Sheet-metal side shields cover a tracked field machine. At each rear corner an upright must hold the shield's back edge.

Heights are from the ground, widths from the machine's middle.

- A cross beam ends against the upright's inner face at 402.9 mm, and a side rail against its front face. Both are 35 mm square and centred at 492.5 mm height.
- The shield's inner face is at 438.5 mm. It starts at 455 mm height and bends inward at 776 mm.
- Three M6 screws come from outside at heights of 490, 620 and 730 mm. Their threads must be reachable from outside only, and need 0.6 mm between shield and upright.
- Someone leaning on the shield puts 200 N on the top screw.
- Rain, mud and vibration; the shield comes off for service.
- 40 pieces a year.

Between the cross beam and the shield there are 35.6 mm, of which 0.6 mm belongs to the screw threads' heads. That leaves 35 mm, the same as the two beams, so a 35 mm square tube fits flush with both.

The top screw's 200 N acts 220 mm above the beams' top faces and gives 44 Nm. In a 2 mm wall that is about 16 MPa, so plain S235 is enough.

A 2 mm wall is too thin to tap for M6, and a loose nut can't be held inside a closed tube. The outer wall therefore has three 9 mm holes for blind rivet nuts, 35, 165 and 275 mm from the foot. The nuts are set once the frame is welded and painted.

The post is 310 mm long, from the shield's lower edge to 765 mm. It stops 11 mm below the shield's bend.

CAD program (CadQuery, mm):

```python
"""Rear post.

It stands on z = 0, which is 455 mm above the ground. Its axis is 420.4 mm from the machine's middle, and +x points out to the shield.
"""

import cadquery as cq

RIVET_HOLE = 9
TUBE = 35
WALL = 2
SHIELD_LOW = 455
POST_TOP = 765
REAR_POST_SCREW_ZS = (490, 620, 730)

length = POST_TOP - SHIELD_LOW
w = TUBE
h = TUBE
wall = WALL
holes = [(0, z - SHIELD_LOW) for z in REAR_POST_SCREW_ZS]

bore = (
    cq.Workplane("XY")
    .rect(w - 2 * wall, h - 2 * wall)
    .extrude(length)
    .edges("|Z")
    .fillet(0.5 * wall)
)
rivet_holes = cq.Workplane("YZ").pushPoints(holes).circle(RIVET_HOLE / 2).extrude(w / 2)

result = (
    cq.Workplane("XY")
    .rect(w, h)
    .extrude(length)
    .edges("|Z")
    .fillet(1.5 * wall)
    .cut(bore)
    .cut(rivet_holes)
)
```
